Eighteen power devices in a sealed outdoor inverter lose 356 W. This part passes it to outside air and carries the unit on its wall mount. Datum: middle of the face on the housing; x right, y up, depth toward the wall, in mm.

- Dusty air, 40 °C, blown upward by two 80 mm fans.
- M3 clip screws: x 0/25/50/75 at y 111/27/-57; x -75/-50 at y 111/27; x -42 at y -65.5/-90.5.
- Frame pegs, 3 x 2.5: x -6.25/81.25 at y 64/-20/-104; x -81.25/-43.75 at y 64/-20; x -89 at y -59.25/-96.75.
- Housing: 4.5 holes at (-89,114), (-25,114), (89,114), (0,-114), (±87,-114), (±89,±42); 4 mm dowels at (37.5,114), (-37.5,-114); rubber seal 201 x 255 outside.
- Wall studs on both sides: y 86 and 38, depth 68.5. They bear 827 N, acting 62 in front.
- Locking screw: left side, y 123, depth 74.
- Air duct on the back: (±99,-20), (±99,-116).
- Room: 209 wide, 84 deep.
- 20,000 a year.

Air runs straight up, so one section can serve the whole length. I saw the sink from a 6063 extrusion, 206 x 260 x 82 mm, mill the device face flat, and drill and tap it.

Seventeen fins 67 mm high give 17 x 2 x 0.067 x 0.26 = 0.59 m². With fans I estimate 20 W/m²K, so the rise is 356 / (20 x 0.59) = 30 K, still to be tested. The gaps are 8 mm at the root because the air is dusty.

The base is 10 mm thick. The M4 holes reach 8.9 mm to the drill's point, so none opens from the sealed room to the outside.

Each side fin ends in a rail 8 mm thick and 20 high. The studs' M5 holes so get 8 mm of thread, where a 4 mm side fin would give half. Tipping puts 827 x 62 / 48 = 1,070 N across the upper pair. The rails' backs also take the duct's screws.

The part in FreeCAD (millimetres):

```python
"""Heat sink.

The origin is the brief's datum, but Z points to the front, so depths run toward -Z.
Places in the housing are given from the middle of the cover's face, 48 below the datum and 96 in front of it;
ROW_Y and TUB_BACK bring them to the origin. The hangers are the wall studs, and the shroud is the air duct.
"""

import FreeCAD as App
import Part
from FreeCAD import Vector
from math import radians, sin, tan

DEPTH = 183
THREAD_PITCH = {3: 0.5, 4: 0.7, 5: 0.8}
CLIP_THREAD, SINK_THREAD, SHROUD_THREAD = (3, 7), (4, 6.5), (4, 8)
TUB_BACK = 96
ROW_Y, ROW_PITCH = 48, 84  # a row of transistors and a choke for each phase or tracker
SINK_W, SINK_L, SINK_BASE = 206, 260, 10
FINS, FIN_PITCH, FIN_H, FIN_ROOT, FIN_TIP = 17, 10.6, 67, 2.6, 2
SIDE_FIN_T, RAIL_W, RAIL_H, RAIL_GAP = 4, 8, 20, 2
SINK_SCREW_X, LOWER_SINK_SCREW_X, SINK_SCREW_END = 89, 87, 114
DOWEL_D = 4
DOWEL_REAMED = 6
DOWEL_DRILL = (3.8, 7)
DOWEL_PRESS = 0.03
SHROUD_SCREWS_Y = (-68, 28)
BRACKET_T = 3
HANGER_Y = 134
REST_Y = 86
HANGER_DEPTH = 164.5
LOCK_Y, LOCK_DEPTH = 171, 170  # the locking screw is reached from the left, past a box of chokes beside the sink
HOT_BOSS = (-25, 132)
DEVICE_PITCH, BRIDGE_MIDDLE, BOOST_MIDDLE, REVERSE_AT, REVERSE_TURN = 25, 37.5, -62.5, (-69, -30), -90
FRAME_PEG_Y = -20
PEG_HOLE = (3.5, 3)
CLIP_SCREW_Y = 27


def place(x, y, turn=0):
    """A place on the sink's seat face, turned about Z."""
    return App.Placement(Vector(x, y, 0), App.Rotation(Vector(0, 0, 1), turn))


def in_row(count, y):
    """The places of a row of power devices, about its middle."""
    return [((k - (count - 1) / 2) * DEVICE_PITCH, y) for k in range(count)]


def on_seat(seat, spots):
    """Where spots of a row's seat lie, seen from the front."""
    points = [seat.multVec(Vector(x, y, 0)) for x, y in spots]
    return [(round(p.x, 3), round(p.y, 3)) for p in points]


def frame_pegs(count):
    return [(s * (count - 0.5) * DEVICE_PITCH / 2, FRAME_PEG_Y) for s in (-1, 1)]


ROWS = [ROW_Y + k * ROW_PITCH for k in (1, 0, -1)]
TRACKER_ROWS = ROWS[:2]
BETWEEN_ROWS = [y - ROW_PITCH / 2 for y in TRACKER_ROWS]
SINK_H = DEPTH - BRACKET_T - RAIL_GAP - TUB_BACK
SINK_SCREWS = [(x, ROW_Y + SINK_SCREW_END) for x in (-SINK_SCREW_X, HOT_BOSS[0], SINK_SCREW_X)]
SINK_SCREWS += [(k * LOWER_SINK_SCREW_X, ROW_Y - SINK_SCREW_END) for k in (-1, 0, 1)]
SINK_SCREWS += [(s * SINK_SCREW_X, y) for y in BETWEEN_ROWS for s in (-1, 1)]
SINK_DOWELS = [(s * BRIDGE_MIDDLE, ROW_Y + s * SINK_SCREW_END) for s in (-1, 1)]
HANGERS = [(side, y) for side in (-1, 1) for y in (HANGER_Y, REST_Y)]  # side and height
RAIL_THREADS = [*((side, y, HANGER_DEPTH) for side, y in HANGERS), (-1, LOCK_Y, LOCK_DEPTH)]
SHROUD_SCREWS = [(side * (SINK_W - RAIL_W) / 2, y) for side in (-1, 1) for y in SHROUD_SCREWS_Y]
BRIDGE_SEATS = [place(BRIDGE_MIDDLE, y) for y in ROWS]
BOOST_SEATS = [place(BOOST_MIDDLE, y) for y in TRACKER_ROWS]
REVERSE_SEAT = place(*REVERSE_AT, REVERSE_TURN)
PAIR_SEATS = [*BOOST_SEATS, REVERSE_SEAT]
SEATS = [(seat, 4) for seat in BRIDGE_SEATS] + [(seat, 2) for seat in PAIR_SEATS]  # a row's place on the sink, and its devices
CLIP_SEATS = [seat * place(s * DEVICE_PITCH, 0) for seat in BRIDGE_SEATS for s in (-1, 1)] + PAIR_SEATS
CLIP_SCREWS = [spot for seat in CLIP_SEATS for spot in on_seat(seat, in_row(2, CLIP_SCREW_Y))]
FRAME_PEGS = [spot for seat, count in SEATS for spot in on_seat(seat, frame_pegs(count))]


def drilled_hole(d, depth):
    """A hole down from z = 0, with the drill's point."""
    bore = Part.makeCylinder(d / 2, depth, Vector(0, 0, -depth))
    point = Part.makeCone(d / 2, 0, d / 2 / tan(radians(59)), Vector(0, 0, -depth), Vector(0, 0, -1))
    return bore.fuse(point)


def blind_hole(d, depth, drill_d, drilled):
    """A tapped or reamed hole down from z = 0, with the drill's run-out and point."""
    return Part.makeCylinder(d / 2, depth, Vector(0, 0, -depth)).fuse(drilled_hole(drill_d, drilled))


def tapped(d, depth):
    return blind_hole(d, depth, d - THREAD_PITCH[d], depth + 2 * THREAD_PITCH[d])


def rounded_face(corners):
    """A face through the corners (point, radius), each rounded by its radius."""
    edges, ends = [], []
    for k, (p, r) in enumerate(corners):
        if not r:
            ends.append((p, p, None))
            continue
        u = (corners[k - 1][0] - p).normalize()
        v = (corners[(k + 1) % len(corners)][0] - p).normalize()
        half_angle = u.getAngle(v) / 2
        t = r / tan(half_angle)
        middle = p + (u + v).normalize() * (r / sin(half_angle) - r)
        start, end = p + u * t, p + v * t
        ends.append((start, end, Part.Arc(start, middle, end).toShape()))
    for k, (start, end, arc) in enumerate(ends):
        edges.append(Part.LineSegment(ends[k - 1][1], start).toShape())
        if arc:
            edges.append(arc)
    return Part.Face(Part.Wire(edges))


def sink_profile():
    """The extruded section: the base on z = 0, tapered fins, and a rail on each side fin."""
    half, inner = SINK_W / 2, SINK_W / 2 - SIDE_FIN_T
    side = [(half, 0, 0), (half, -SINK_H, 1), (half - RAIL_W, -SINK_H, 1), (half - RAIL_W, RAIL_H - SINK_H, 0),
            (inner, RAIL_H + SIDE_FIN_T - SINK_H, 0), (inner, -SINK_BASE, 2)]
    fin = [(FIN_ROOT / 2, -SINK_BASE, 2), (FIN_TIP / 2, -SINK_BASE - FIN_H, 0.8),
           (-FIN_TIP / 2, -SINK_BASE - FIN_H, 0.8), (-FIN_ROOT / 2, -SINK_BASE, 2)]
    fins = [(((FINS - 1) / 2 - k) * FIN_PITCH + x, z, r) for k in range(FINS) for x, z, r in fin]
    corners = side + fins + [(-x, z, r) for x, z, r in reversed(side)]
    return rounded_face([(Vector(x, -SINK_L / 2, z), r) for x, z, r in corners])


def at_spots(hole, spots, z=0):
    return [hole.translated(Vector(x, y - ROW_Y, z)) for x, y in spots]


sink = sink_profile().extrude(Vector(0, SINK_L, 0))
holes = at_spots(tapped(*CLIP_THREAD), CLIP_SCREWS)
holes += at_spots(drilled_hole(*PEG_HOLE), FRAME_PEGS)
holes += at_spots(tapped(*SINK_THREAD), SINK_SCREWS)
holes += at_spots(blind_hole(DOWEL_D - DOWEL_PRESS, DOWEL_REAMED, *DOWEL_DRILL), SINK_DOWELS)
# Threads through the rails for the hangers and the locking screw, and in their backs for the shroud
for side, y, depth in RAIL_THREADS:
    start = Vector(side * (SINK_W - RAIL_W) / 2 - RAIL_W / 2, y - ROW_Y, TUB_BACK - depth)
    holes.append(Part.makeCylinder(2.5, RAIL_W, start, Vector(1, 0, 0)))
shroud_hole = tapped(*SHROUD_THREAD).rotated(Vector(0, 0, 0), Vector(1, 0, 0), 180)
holes += at_spots(shroud_hole, SHROUD_SCREWS, -SINK_H)

result = sink.cut(holes).removeSplitter()
Part.show(result)
```
